- Anchors a brass casting to the end of a porcelain post, outdoors.
- Datum: the post's end face. Below it is a cavity 28 mm wide and 40 mm deep, filled with Portland cement around this part.
- Above it are up to 15 mm of pad and casting with an 11 mm hole, then a washer, a spring washer and an M10 nut: 28 mm in all. Short posts get further 2 mm pads.
- The nut is tightened to 15 Nm, a pull of about 7.5 kN.
- A falling fuse holder briefly pries the clamped casting away from the post with about 3.2 kN (estimate).
- The cement should see no more than about 30 MPa.
- Two per product, 40,000 a year.

Cement is the weak partner, so the buried end is a head that spreads the pull. At 21 mm across on a 10 mm shank it bears on π/4 × (21² − 10²) = 268 mm², and 7,500/268 = 28 MPa. The falling holder pries with less than the nut's pull, so it mostly relieves the clamped joint and adds little here. The head still leaves 3.5 mm of cement all round in the cavity.

At 40,000 a year the part is cold headed from C10C wire and the M10 thread is rolled. The 5 mm thick head takes about 22 mm of 10 mm wire, a length that upsets without buckling.

The root goes 35 mm down, which leaves 5 mm of cement under the head. The shank stands 45.5 mm out, some 18 mm more than the stack needs, so there is room for further pads. Edges on the root are rounded at 0.5 mm, and a 1 mm chamfer starts the nut.

CAD program (CadQuery, mm):

```python
"""Stud."""

import cadquery as cq

OVER_STUDS = 397
POST_L = 306
STUD_D = 10
STUD_OUT = (OVER_STUDS - POST_L) / 2
ROOT_L, ROOT_HEAD_D, ROOT_HEAD_H = 35, 21, 5  # the head spreads the pull of a nut at 15 Nm over the cement

result = (
    cq.Workplane("XY", origin=(0, 0, -ROOT_L))
    .circle(ROOT_HEAD_D / 2)
    .extrude(ROOT_HEAD_H)
    .faces(">Z")
    .workplane()
    .circle(STUD_D / 2)
    .extrude(ROOT_L + STUD_OUT - ROOT_HEAD_H)
    .edges("%CIRCLE and (not >Z)")
    .fillet(0.5)
    .faces(">Z")
    .edges()
    .chamfer(1)
)
```
